The supply box on a welding robot's foot takes in both 500 V and cooling water at 4 bar. A partition must keep a leaking water joint away from the terminals.

Datum: the inside corner of floor, back wall and left end wall.
- The box is 3 mm mild steel, 206 mm high and 114 mm deep inside, up to a front frame. Back and end wall meet in a 4.5 mm inside radius.
- Two water couplings enter through the end wall, 84 mm out from the back, at heights of 36 and 86 mm. Their hoses run on straight through the partition in M20 glands, whose nuts are 26 mm across flats.
- Above them a welding socket sits at a height of 154 mm; its nut is 46 mm across flats.
- A drain slot, 6 mm high, runs along the foot of the same end wall from 27 to 47 mm out from the back.
- The partition's front edge must meet the frame's bars, which lie 121 to 134 mm from the end wall and 116 to 129 mm up.
- 300 a year.

One folded sheet can form both the side and the roof of a wet cell, with the box itself as the other walls. That leaves no joint over the water except at the edges, which are welded. What leaks runs out through the slot in the end wall. I use 3 mm S235, as in the box, laser-cut and folded once, then powder-coated with the welded box.

The upright wall stands 124 to 127 mm from the end wall, and the roof lies 119 to 122 mm above the floor. Both land behind the frame's bars. The roof also fits between the nuts: the upper coupling is well below it, and the socket's nut, 26.6 mm to its corners, ends 5 mm above it.

The bend has a 4.5 mm inside radius, so the wall is flat up to 114.5 mm. The upper gland's nut reaches 101 mm and seats fully. The gland holes are 20.5 mm. One corner of the roof is rounded by 4.5 mm to follow the box's own fold, so the weld there has no gap to fill.

CAD program (build123d, mm):

```python
"""Box partition, in the coordinates of the robot's foot: the brief's datum corner lies at (328, -187, 14).
X runs out from the back wall, Y away from the left end wall, and Z up."""

import math
from typing import NamedTuple
from build123d import *

WAY = {"+X": Vector(1, 0, 0), "-X": Vector(-1, 0, 0), "+Y": Vector(0, 1, 0), "-Y": Vector(0, -1, 0), "+Z": Vector(0, 0, 1), "-Z": Vector(0, 0, -1)}
PITCH = {3: 0.5, 4: 0.7, 5: 0.8, 6: 1, 8: 1.25, 10: 1.5, 12: 1.75, 14: 2, 16: 2, 20: 2.5, 24: 3}
CUT = Mode.SUBTRACT


def on(way, at=(0, 0, 0), x=None):
    """The plane through at that faces way."""
    return Plane(at, WAY[x or ("+Y" if way[1] == "X" else "+X")], WAY[way])


def oblong(u0, u1, v0, v1, radius=0):
    return [(u0, v0, radius), (u1, v0, radius), (u1, v1, radius), (u0, v1, radius)]


def outline(corners):
    """A face from corners (u, v) or (u, v, radius)."""
    stops = []
    for before, corner, after in zip([corners[-1], *corners], corners, [*corners[1:], corners[0]]):
        here, radius = Vector(*corner[:2]), corner[2] if len(corner) > 2 else 0
        if not radius:
            stops.append([here])
            continue
        back, forth = (Vector(*before[:2]) - here).normalized(), (Vector(*after[:2]) - here).normalized()
        half = math.radians(back.get_angle(forth)) / 2
        crown = here + (back + forth).normalized() * (radius / math.sin(half) - radius)
        stops.append([here + back * (radius / math.tan(half)), crown, here + forth * (radius / math.tan(half))])
    edges = []
    for stop, following in zip(stops, [*stops[1:], stops[0]]):
        if len(stop) == 3:
            edges.append(Edge.make_three_point_arc(*stop))
        if (following[0] - stop[-1]).length > 1e-6:
            edges.append(Edge.make_line(stop[-1], following[0]))
    face = Face(Wire(edges))
    return face if face.normal_at().Z > 0 else -face


def across(axis, at):
    """The sketch plane square to an axis; its coordinates are the two other axes in order."""
    return {"X": Plane.YZ.offset(at), "Y": Plane.XZ.offset(-at), "Z": Plane.XY.offset(at)}[axis]


def prism(corners, axis, start, end, taper=0, mode=Mode.ADD):
    """Extrudes an outline along X, Y or Z."""
    with BuildSketch(across(axis, start)) as sketch:
        add(outline(corners) if isinstance(corners, list) else corners)
    way, face = WAY[("+" if end > start else "-") + axis], sketch.sketch.face()
    return extrude(face if face.normal_at().dot(way) > 0 else -face, abs(end - start), dir=way, taper=taper, mode=mode)


def turned(profile, way="+Z", at=(0, 0, 0), mode=Mode.ADD):
    """Revolves corners (r, z) about the axis through at."""
    plane = on(way, at)
    with BuildSketch(Plane(plane.origin, plane.x_dir, -plane.y_dir)) as sketch:
        add(outline(profile))
    return revolve(sketch.sketch, Axis(plane.origin, plane.z_dir), mode=mode)


class Holes(NamedTuple):
    """Holes from their mouths, which face way. kind: drill, tap, ream, pin (reamed down to the drill's point) or flat (counterbore, spot face)."""
    spots: list
    way: str
    d: float
    depth: float
    kind: str = "drill"
    through: bool = True


class Bore(NamedTuple):
    """A round seat from the middle of its floor, open toward way. cored: the diameter that is open already; lead: chamfer."""
    at: tuple
    way: str
    d: float
    depth: float
    cored: float = 0
    lead: float = 0


class Groove(NamedTuple):
    """A groove in a bore that is open toward way, from the middle of its deeper flank."""
    at: tuple
    way: str
    d: float
    width: float
    bore: float


class Flat(NamedTuple):
    """A milled face at level, open toward way; with walls it is a pocket or a keyway."""
    shape: object
    way: str
    level: float
    depth: float
    walls: bool = False


def machine(*cuts):
    """Cuts faces, seats and holes into the piece in hand."""
    for cut in cuts:
        if isinstance(cut, Flat):
            prism(cut.shape, cut.way[1], cut.level, cut.level + cut.depth * int(cut.way[0] + "1"), mode=CUT)
        elif isinstance(cut, Bore):
            r = cut.d / 2
            mouth = [(r, cut.depth - cut.lead), (r + cut.lead, cut.depth)] if cut.lead else [(r, cut.depth)]
            turned([(0, 0), (r, 0), *mouth, (0, cut.depth)], cut.way, cut.at, CUT)
        elif isinstance(cut, Groove):
            turned(oblong(0, cut.d / 2, 0, cut.width), cut.way, cut.at, CUT)
        elif cut.kind == "pin":
            for at in cut.spots:
                turned([(0, -cut.depth - 0.3 * cut.d), (cut.d / 2, -cut.depth), (cut.d / 2, 0), (0, 0)], cut.way, at, CUT)
        else:
            with Locations(*(on(cut.way, p) for p in cut.spots)):
                Cylinder(cut.d / 2, cut.depth, align=(Align.CENTER, Align.CENTER, Align.MAX), mode=CUT)
                if cut.kind == "ream" and not cut.through:  # the drill goes deeper than the reamer
                    Cylinder((cut.d - 0.25) / 2, cut.depth + 1, align=(Align.CENTER, Align.CENTER, Align.MAX), mode=CUT)
                if cut.kind == "tap" and not cut.through:  # the tap drill goes two pitches deeper
                    Cylinder((cut.d - PITCH[cut.d]) / 2, cut.depth + 2 * PITCH[cut.d], align=(Align.CENTER, Align.CENTER, Align.MAX), mode=CUT)


class Sheet(NamedTuple):
    """Sheet bent along axis. path: the corners of one face; the metal lies to its left. The inside radius is 1.5 thicknesses."""
    path: list
    thick: float
    axis: str
    start: float
    end: float


def bend(sheet):
    points = [Vector(p) for p in sheet.path]
    ways = [(b - a).normalized() for a, b in zip(points, points[1:])]
    near, far, inside = [], [], 1.5 * sheet.thick
    for point, before, after in zip(points, [ways[0], *ways], [*ways, ways[-1]]):
        left, turn = Vector(0, 0, 1).cross(before + after) / (1 + before.dot(after)), before.cross(after).Z
        radii = (0, 0) if abs(turn) < 1e-9 else (inside + sheet.thick, inside)[:: 1 if turn > 0 else -1]
        near.append((*tuple(point)[:2], radii[0]))
        far.append((*tuple(point + left * sheet.thick)[:2], radii[1]))
    prism(near + far[::-1], sheet.axis, sheet.start, sheet.end)


FOOT_SIDE = 325
BOX_HALF, BOX_END, BOX_OUT, BOX_LOW, BOX_HIGH, BOX_SHEET = 190, 95, 445, 11, 223, 3
BOX_RIM, BOX_FLOOR, BOX_ROOF = BOX_OUT - BOX_SHEET, BOX_LOW + BOX_SHEET, BOX_HIGH - BOX_SHEET
CELL_END = -60
CELL_TOP = 136
PARTITION = Sheet([(CELL_END, BOX_FLOOR), (CELL_END, CELL_TOP), (BOX_SHEET - BOX_HALF, CELL_TOP)], BOX_SHEET, "X", FOOT_SIDE + BOX_SHEET, BOX_RIM)
SUPPLIES = {"weld": ("Weld socket", 40, "-Y", (385, -BOX_HALF, 168)), "water out": ("Water coupling", 23, "-Y", (412, -BOX_HALF, 50)), "water in": ("Water coupling", 23, "-Y", (412, -BOX_HALF, 100)),
            "servo": ("Panel socket", 23, "+Y", (385, BOX_END, 170)), "feedback": ("Feedback socket", 16, "+Y", (385, BOX_END, 115))}  # piece, thread, the way it faces, place
GLANDS = {name: (at[0], CELL_END - BOX_SHEET, at[2]) for name, (_, _, _, at) in SUPPLIES.items() if "water" in name}  # the hoses pass the partition unbroken


def box_plan(inset=0):
    radius = 2.5 * BOX_SHEET - inset
    return [(BOX_RIM, BOX_END - inset), (FOOT_SIDE + inset, BOX_END - inset, radius), (FOOT_SIDE + inset, inset - BOX_HALF, radius), (BOX_RIM, inset - BOX_HALF)]


with BuildPart() as part:
    bend(PARTITION)
    prism(box_plan(BOX_SHEET), "Z", BOX_FLOOR, BOX_ROOF, mode=Mode.INTERSECT)
    machine(Holes(list(GLANDS.values()), "-Y", 20.5, BOX_SHEET))

result = part.part
```
